One axle of a small vehicle rocks so that all four wheels stay on the floor. This is the pin it rocks on.

Requirements, measured along the pin from the outer face of the first stand:

- Two fixed stands of mild steel, each 12 mm thick with a Ø16 bore, at 0 to 12 and 84 to 96 mm.
- Between them, two plain bronze bushes of Ø16 bore, 16 mm long, each about 1 mm from its stand.
- The axle swings ±2° and puts up to 3 kN on the pin, shared by both ends.
- It goes in from the first stand. A washer Ø30 x 4 with a 6.6 mm hole closes the far end.
- It must come out again for service, after years near a damp floor.
- Needed: 40 a year.

Damp and slow rocking suggest a stainless pin, and 303 turns cleanly. It is made in one piece with its head.

The shank is Ø15.96, which leaves 0.04 mm in the Ø16 bores. Half the load, 1.5 kN, acts about 15 mm from the middle of a stand. That gives 22.5 N m and 56 MPa in the shank, well within the steel's strength. Each bush sees 1,500 / (16 x 16) = 5.9 N/mm².

A Ø22 x 4 head stops the pin at the first stand. The shank is 96 mm long and ends level with the second stand's outer face. There an M6 thread, 14 mm deep, takes the washer's screw. A 1 mm chamfer leads the pin through four bores in line.

The stands' mild steel bores rust in the damp and can seize the pin across a gap of only 0.02 mm a side. A plain round head would give no hold to turn it loose, or to keep it still while the screw is undone. So the head has two flats, 19 mm apart, for a spanner; across them it still overlaps the Ø16 bore by 1.5 mm a side. The pin goes in with water-resistant grease in both stands' bores. With the washer off, it can be turned loose and driven out from the far end.

CAD program (OpenSCAD, mm):

```openscad
// Pivot pin.

$fn = 96;

PITCH = 1;  // metric coarse, M6

STAND_T = 12;
STAND_X = 42;
PIVOT_D = 16;
HEAD_FLATS = 19;  // across the head, for a spanner
PIVOT_HOLE_D = 6;
PIVOT_HOLE_DEPTH = 14;

r = PIVOT_D / 2 - 0.02;
length = 2 * STAND_X + STAND_T;
eps = 0.01;

// A hole down from the origin.
module drill(d, depth) {
    translate([0, 0, -depth])
        cylinder(d = d, h = depth + eps);
}

// Threads stand at their major diameter; a blind hole's tap drill goes two pitches deeper.
module tap(d, depth, pitch) {
    drill(d, depth);
    drill(d - pitch, depth + 2 * pitch);
}

difference() {
    intersection() {
        rotate_extrude()
            polygon([
                [0, -4], [10.5, -4], [11, -3.5], [11, 0],
                [r, 0], [r, length - 1], [r - 1, length], [0, length]
            ]);
        cube([2 * length, HEAD_FLATS, 3 * length], center = true);  // cuts only the head; the shank is slimmer
    }
    translate([0, 0, length])
        tap(PIVOT_HOLE_D, PIVOT_HOLE_DEPTH, PITCH);
}
```
